An acoustic modem, a cylinder 110 mm across weighing 2 kg, lies lengthwise on top of an underwater vehicle and needs one holder a year. The deck is a 4 mm plastic skin of 140 mm outside radius, and the modem's axis is 197 mm above the hull's. Two M5 x 12 screws come up through the skin from inside, pointing outward from the hull's axis, 12 degrees either side of the crown. Up to 18 mm of the modem's length may be gripped, close to its centre of gravity. It must come out of the holder without opening the hull. Craning puts 2 g on it, and the sea surrounds it. The holder has to stay below 270 mm from the hull's axis.

At 2 g the modem pulls with 39 N, 57 mm above the deck. Lengthwise the screws sit only 7.5 mm from the foot's edge, so each holds about 150 N. Any clamp would do; the cheapest single one is a flat profile, laser-cut from 15 mm 6061 plate, then drilled, tapped and painted.

It is a ring of 124 mm outside and 110.1 mm bore on a foot 78 mm wide, whose underside follows the 140 mm deck. The modem lies so low that only 1.95 mm of metal is left beneath it at the crown; the foot is thick on either side, where the screws enter.

Those holes are tapped 9.5 mm deep and follow the screws' outward slant, so the heads sit square inside the skin.

To port, an ear is split by a 2 mm slit. One M5 screw, 68 mm from the middle, closes it. Loosened, it frees the modem from outside.

The part in build123d (millimetres):

```python
"""Modem saddle. A slit clamp ring on a foot that lies on the deck.

The origin is on the hull's axis, with x to port, y up and z forward; STBD, the way of the clamp screw's hole, therefore points down here.
"""

import functools
import math
from typing import NamedTuple
from build123d import *

STBD = (0, -1, 0)
PITCH = {3: 0.5, 4: 0.7, 5: 0.8, 6: 1, 8: 1.25, 10: 1.5}
CLEAR = {3: 3.4, 4: 4.5, 5: 5.5, 6: 6.6, 8: 9}
DRILL_POINT = 118


class Bore(NamedTuple):
    """A drilled hole; tap and thread are the size and length of its thread."""
    at: tuple
    along: tuple
    d: float
    depth: float
    tap: float = 0
    thread: float = 0
    pitch: float = 0
    sink: float = 0
    ream: bool = False
    flat: bool = False


def plain(spots, along, d, depth, **more):
    return [Bore(at, along, d, depth, **more) for at in spots]


def tapped(spots, along, size, thread, depth=0, pitch=0, sink=0):
    pitch = pitch or PITCH[size]
    return [Bore(at, along, round(size - pitch + 0.03, 1), depth or thread + 3 * pitch, size, thread, pitch, sink) for at in spots]


def polar(r, angle, *z):
    return (r * math.cos(math.radians(angle)), r * math.sin(math.radians(angle)), *z)


HULL_R = 140
MODEM_D = 110
MODEM_Z = 197
SADDLE_T = 15
SADDLE_D = 124
SADDLE_SPLAY = 12
SADDLE_EAR = 68
SADDLE_HOLES = (plain([(SADDLE_EAR, MODEM_Z + 10, 0)], STBD, CLEAR[5], 21)
                + [h for a in (90 - SADDLE_SPLAY, 90 + SADDLE_SPLAY) for h in tapped([polar(HULL_R, a, 0)], polar(1, a, 0), 5, 9.5, 11)])


def outline(points, plane=Plane.XZ):
    """A closed sketch. A third number is the radius of an anticlockwise arc to that point."""
    with BuildSketch(plane) as sketch:
        with BuildLine():
            for a, b in zip(points, points[1:] + points[:1]):
                if len(b) > 2:
                    RadiusArc(a[:2], b[:2], -b[2])
                else:
                    Line(a[:2], b[:2])
        make_face()
    return sketch.sketch


@functools.cache
def hole_shape(hole):
    r = (hole.tap or hole.d) / 2
    mouth = [(hole.sink / 2, 0), (r, hole.sink / 2 - r)] if hole.sink else [(r, 0)]
    thread = [(r, hole.thread), (hole.d / 2, hole.thread)] if hole.tap else []
    point = 0 if hole.flat else hole.d / 2 / math.tan(math.radians(DRILL_POINT / 2))
    with BuildPart() as part:
        revolve(outline([(0, 0), *mouth, *thread, (hole.d / 2, hole.depth), (0, hole.depth + point)]), Axis.Z)
    return part.part


def drill(holes):
    """Cuts drilled, tapped and countersunk holes in the part that is being built."""
    add([Plane(h.at, z_dir=h.along) * hole_shape(h._replace(at=None, along=None)) for h in holes], mode=Mode.SUBTRACT)


def saddle_blank():
    with BuildSketch() as sketch:
        with Locations((0, MODEM_Z)):
            Circle(SADDLE_D / 2)
            Rectangle(78, 70, align=(Align.CENTER, Align.MAX))
            Rectangle(SADDLE_EAR + 7, 20, align=(Align.MIN, Align.CENTER))
            Circle(MODEM_D / 2 + 0.05, mode=Mode.SUBTRACT)
            Rectangle(SADDLE_D, 2, align=(Align.MIN, Align.CENTER), mode=Mode.SUBTRACT)
        Circle(HULL_R, mode=Mode.SUBTRACT)
    return sketch.sketch


with BuildPart() as part:
    extrude(saddle_blank(), SADDLE_T / 2, both=True)
    drill(SADDLE_HOLES)

result = part.part
```
